The inlet and the exhaust of a small vacuum pump each end in a flange that stands on the pump's flat top deck.

- Above: DN 16 ISO-KF, 30 mm outside, 15° back, recess 17.2 x 2.5 mm for the centring ring. The sealing face is 19 mm above the deck. The clamp reaches down to 13 mm above it.
- Below: a socket in aluminium, threaded M16 x 1 to a depth of 19.5 mm. Its first 6 mm are bored to 17 mm, with a lead-in.
- Inside, at the inlet: a lift-out cone strainer, with a rim 14.8 mm across and 1 mm thick. Its cone is 11.6 mm across at the rim and 14 mm long. It must lie clear of the centring ring.
- Tight at 0.003 hPa and at 0.5 bar over atmosphere.
- Tightening must not mark the clamped surfaces.
- Air, water vapour and oil mist pass through; no paint or plating on the vacuum side.
- 8,000 a year.

Water vapour and a ban on coatings point to stainless steel. The part is round apart from its key socket, so I turn it from 304 bar and passivate it.

A spanner would need flats close to the clamped surfaces. I broach a socket inside instead, 12.1 mm across flats and 10 mm deep, for a 12 mm hexagon key. The bore is 12.2 mm, so the broach cuts only the six corners.

The strainer's rim rests on a ledge 5 mm below the sealing face, in a 15 mm counterbore. Its top stays 1.5 mm below the floor of the centring ring's recess.

The seal is separate from the thread. An O-ring of 1.5 mm cord lies in a groove of 14.6 mm root inside the 17 mm bore: (17 - 14.6)/2 = 1.2 mm, a squeeze of 20%. The 20 mm tube stops on the deck, which fixes the height. Pressure hardly loads the thread: 0.05 MPa on a 17 mm circle is 11 N.

CAD program (CadQuery, mm):

```python
"""Port stub."""

import math
import cadquery as cq

STUB_H, STUB_IN, KF_R, TUBE_R = 19, 17.5, 15, 10
STUB = [(7.3, -STUB_IN), (8, 0.7 - STUB_IN), (8, -5.5), (8.2, -5.5), (8.47, -4.9), (8.47, 0), (TUBE_R, 0), (TUBE_R, STUB_H - 3 - (KF_R - TUBE_R) * math.tan(math.radians(15))), (KF_R, STUB_H - 3), (KF_R, STUB_H)]
STRAINER_SEAT, STUB_BORE = 14, 12.2
STUB_KEY, STUB_KEY_DEPTH = 12.1, 10  # socket for a hexagon key of 12
STUB_INSIDE = [(8.6, STUB_H), (8.6, STUB_H - 2.5), (7.5, STUB_H - 2.5), (7.5, STRAINER_SEAT), (STUB_BORE / 2, STRAINER_SEAT)]
STUB_GROOVES = [(14.5, -7.5, 2), (14.6, -3.6, 2)]  # root, from, width: thread relief, O-ring


def turned(profile, *grooves):
    """A solid of revolution from (radius, z) points, with grooves (root, from, width)."""
    round_piece = (
        cq.Workplane("XZ")
        .polyline([(0, profile[0][1]), *profile, (0, profile[-1][1])])
        .close()
        .revolve(360, (0, 0, 0), (0, 1, 0))
    )
    for root, z, width in grooves:
        groove = (
            cq.Workplane("XZ")
            .moveTo(root / 2, z)
            .rect(root, width, centered=False)
            .revolve(360, (0, 0, 0), (0, 1, 0))
        )
        round_piece = round_piece.cut(groove)
    return round_piece


key_socket = (
    cq.Workplane("XY", origin=(0, 0, STRAINER_SEAT))
    .polygon(6, STUB_KEY / math.cos(math.radians(30)))
    .extrude(-STUB_KEY_DEPTH)
)

stub = (
    turned(STUB, *STUB_GROOVES)
    .cut(turned([*STUB_INSIDE, (STUB_BORE / 2, STUB[0][1])]))
    .cut(key_socket)
)

result = stub
```
